This part closes the underside of a toy robot's controller cube. Other blocks twist into it, a brick plate plugs into it, and a speaker sounds through it. Depths run inward from the cube's outer face, places from the opening's centre, in mm.

- Opening: 35.4 wide in a wall 1.7 thick. Behind it, stops stand 14.25 from the centre in x and y, and four posts at (±12.2, ±12.2) press outward from 2.9 deep.
- Plug: barrel 14 across. Four lugs on the diagonals, 40° wide and 16 across, enter turned by 45° and then lie 1.5 to 2.8 deep. Each has a ridge 0.25 high, 1 wide at its tip, with 35° flanks. It pulls with 25 N.
- Brick plate: four crosses at (±10, ±10), 1.6 long, for holes 4.4 x 1.5.
- Contact board: 0.8 thick, front at 3.4, holes of 1.7 at (±10.6, 0).
- Speaker: 12 x 6 at (0, -12.9), gasket at 1.7.
- 10,000 a year, without mould slides.

The lugs take 25 N at every click, so I choose polycarbonate, injection moulded. The plate is 35.2 mm across. Four ears reach behind the wall to 14.1 mm each way, so the posts hold it and the stops keep it from turning.

The bore is 16.4 mm, with four lugs in to 14.4 mm and 1.5 mm thick. It is open right through, so the mould halves meet between the lugs and no slide is needed. A notch under each lug takes the plug's ridge.

The cross recesses are 1.8 mm deep, more than the 1.7 mm plate. The ears, 2.9 mm deep at the back, give them a floor 1.1 mm thick. A ring carries the contact board at 3.4 mm, and two 1.6 mm pegs are melted over to hold it.

The plate's edge is bevelled behind, so a flat pad fills the bevel under the speaker's gasket. Two 2.8 mm holes let the sound out.

The part in CadQuery (millimetres):

```python
"""Floor socket face. The controller's lower socket, with a seat for the speaker and its sound holes.
The cube's outer face is z = 0 and looks up here, so depths into the cube are negative z."""

import math
import cadquery as cq

BOARD_T = 0.8
DOWEL_D = 1.4
FACE_R = 17.6
FACE_T = 1.7
FACE_LAND = 0.8
FACE_BACK_R = 15
EAR, EAR_BACK = 14.1, 2.9
EAR_HOLE_AT, EAR_HOLE_DEPTH = 11.9, 0.9
BORE_R, LUG_R, LUG_T, LUG_ANGLE = 8.2, 7.2, 1.5, 40
HUB_R, BOARD_DEPTH = 9.4, 3.4
BOARD_BACK = BOARD_DEPTH + BOARD_T
PLUG_R = 7
CROSS_AT, CROSS_L, CROSS_W, CROSS_DEPTH = 10, 4.4, 1.5, 1.8
DETENT_H = 0.25
DETENT_TIP = 1
DETENT_FLANK = 35
DETENT_ROOT = DETENT_TIP + 2 * DETENT_H / math.tan(math.radians(DETENT_FLANK))
STAKE_AT, STAKE_D, STAKE_HEAD_D, STAKE_HEAD_H = 10.6, 1.6, 2.6, 0.5
SPEAKER_L = 12
SPEAKER_W = 6
SPEAKER_AT = -12.9
SOUND_HOLES, SOUND_HOLE_D = [(side * 3.5, SPEAKER_AT) for side in (1, -1)], 2.8


def four(x, y):
    return [(x, y), (-x, y), (-x, -y), (x, -y)]


def polar(r, angle):
    return r * math.cos(math.radians(angle)), r * math.sin(math.radians(angle))


def discs(places, r, root, tip):
    return cq.Workplane("XY", origin=(0, 0, root)).pushPoints(places).circle(r).extrude(tip - root)


def blocks(places, length, width, r, root, tip):
    """Rectangular blocks with rounded upright edges, from the height root to the height tip."""
    return (
        cq.Workplane("XY", origin=(0, 0, root))
        .pushPoints(places)
        .rect(length, width)
        .extrude(tip - root)
        .edges("|Z")
        .fillet(r)
    )


def turned(points):
    """Revolves an outline of (radius, height) points about Z."""
    return cq.Workplane("XZ").polyline(points).close().revolve(360, (0, 0, 0), (0, 1, 0))


DIAGONALS = (45, 135, 225, 315)
STAKES = [(-STAKE_AT, 0), (STAKE_AT, 0)]


def face_plate():
    """The round plate of a coupling face, with four ears that lie behind the housing's wall and floor a socket's crosses."""
    plate = turned([(0, 0), (FACE_R, 0), (FACE_R, -FACE_LAND), (FACE_BACK_R, -FACE_T), (0, -FACE_T)])
    ear_from = CROSS_AT - CROSS_L / 2 - 0.4
    ear_at, ear_size = (ear_from + EAR) / 2, EAR - ear_from
    places = four(ear_at, ear_at)
    ears = blocks(places, ear_size, ear_size, 0.8, -FACE_T, -EAR_BACK)
    roots = blocks(places, ear_size, ear_size, 0.8, -FACE_LAND, -FACE_T).intersect(
        cq.Workplane("XY").circle(FACE_R).extrude(-EAR_BACK)
    )
    return plate.union(ears).union(roots)


def board_hub():
    return turned([(BORE_R, -FACE_T), (HUB_R + 0.1, -FACE_T), (HUB_R, -BOARD_DEPTH), (BORE_R + 0.1, -BOARD_DEPTH)])


def stakes(staked):
    """Two pegs that carry the board; their ends are melted down to heads."""
    pegs = discs(STAKES, STAKE_D, -FACE_T, -BOARD_DEPTH).union(
        discs(STAKES, STAKE_D / 2, -BOARD_DEPTH, -BOARD_BACK)
    )
    if staked:
        ends = discs(STAKES, STAKE_HEAD_D / 2, -BOARD_BACK, -BOARD_BACK - STAKE_HEAD_H)
    else:
        ends = discs(STAKES, STAKE_D / 2, -BOARD_BACK, -BOARD_BACK - STAKE_HEAD_H * (STAKE_HEAD_D / STAKE_D) ** 2)
    return pegs.union(ends)


def lug_notch():
    """Seat of the plug's ridge, a prism that runs out along +x through a lug."""
    half = [(DETENT_ROOT / 2, -LUG_T), (DETENT_TIP / 2, DETENT_H - LUG_T)]
    return (
        cq.Workplane("YZ", origin=(PLUG_R - 1, 0, 0))
        .polyline(half + [(-y, z) for y, z in half[::-1]])
        .close()
        .extrude(BORE_R - PLUG_R + 0.9)
    )


def lug():
    """One lug on +x, with its lead-in and notch."""
    r0, r1, a = LUG_R, BORE_R + 0.5, LUG_ANGLE / 2
    return (
        cq.Workplane("XY")
        .moveTo(*polar(r1, -a))
        .threePointArc((r1, 0), polar(r1, a))
        .lineTo(*polar(r0, a))
        .threePointArc((r0, 0), polar(r0, -a))
        .close()
        .extrude(-LUG_T)
        .cut(turned([(0, 0), (LUG_R + 0.4, 0), (LUG_R - 0.1, -0.5), (0, -0.5)]))
        .cut(lug_notch())
    )


def make_socket_face(staked=True):
    part = face_plate().cut(cq.Workplane("XY").circle(BORE_R).extrude(-FACE_T)).union(board_hub())
    for turn in DIAGONALS:
        part = part.union(lug().rotate((0, 0, 0), (0, 0, 1), turn))
    for length, width in ((CROSS_L, CROSS_W), (CROSS_W, CROSS_L)):
        part = part.cut(blocks(four(CROSS_AT, CROSS_AT), length, width, 0.3, 0, -CROSS_DEPTH))
    part = part.cut(discs(four(EAR_HOLE_AT, EAR_HOLE_AT), DOWEL_D / 2, -EAR_BACK, EAR_HOLE_DEPTH - EAR_BACK))  # for locating pins where the same face serves in another cube; empty here
    return part.union(stakes(staked))


staked = True  # as fitted, with the pegs melted to heads; the mould is cut from False, with straight pegs that the board slips over

result = (
    make_socket_face(staked)
    .union(blocks([(0, SPEAKER_AT - SPEAKER_W / 4)], SPEAKER_L, SPEAKER_W / 2, 0.5, -FACE_LAND, -FACE_T))
    .cut(discs(SOUND_HOLES, SOUND_HOLE_D / 2, 0, -FACE_T))
)
```
